This part finishes the top of a pipe stand's upright tube and is the seat on which the height-adjusting nut rests and turns.

Measured from the tube's axis:
- The tube is steel, 42.4 mm outside and 36.0 mm inside, and the part is fixed to its upper end for good.
- A 34.9 mm threaded screw passes down through the part into the tube, which guides it. The part must not catch the screw.
- The nut's flat underside reaches from 36 to 50 mm in diameter. It turns by hand on grease, with only the empty head's weight on it.
- Standing load through the nut: 11.1 kN.
- Indoor use with grit and weld spatter.
- 1,000 a year.

The seat has to be flat, square to the tube and concentric with it. I make it from S355, which welds to the tube: a laser-cut ring, then bored, recessed and faced on the lathe.

A recess 42.7 mm in diameter and 1.5 mm deep drops over the tube and centres the flange before welding. The bore is 36.6 mm, slightly wider than the tube's, so the flange leaves no ledge to catch the screw. At 60 mm outside, the flange supports the whole nut and leaves nearly 9 mm of underside around the tube for the weld.

It is 5 mm thick, with 3.5 mm left over the tube's end. Both top edges have 0.5 mm chamfers. The nut then bears between 37.6 and 49.8 mm, and 11,100 N / 837 mm² is 13 MPa, which is low for greased steel. The running face is kept free of powder coat.

The part in OpenSCAD (millimetres):

```openscad
// Top flange. The nut turns on its top, which is faced and greased.

$fn = 96;

flange_d = 60;
flange_t = 5;
flange_chamfer = 0.5;
flange_bore = 36.6;
pilot_d = 42.7;  // a recess centres the flange on the tube, so that its bore leaves no ledge
pilot_h = 1.5;

module flange() {
    rotate_extrude()
        polygon([
            [pilot_d / 2, 0],
            [flange_d / 2, 0],
            [flange_d / 2, flange_t - flange_chamfer],
            [flange_d / 2 - flange_chamfer, flange_t],
            [flange_bore / 2 + flange_chamfer, flange_t],
            [flange_bore / 2, flange_t - flange_chamfer],
            [flange_bore / 2, pilot_h],
            [pilot_d / 2, pilot_h]
        ]);
}

flange();
```
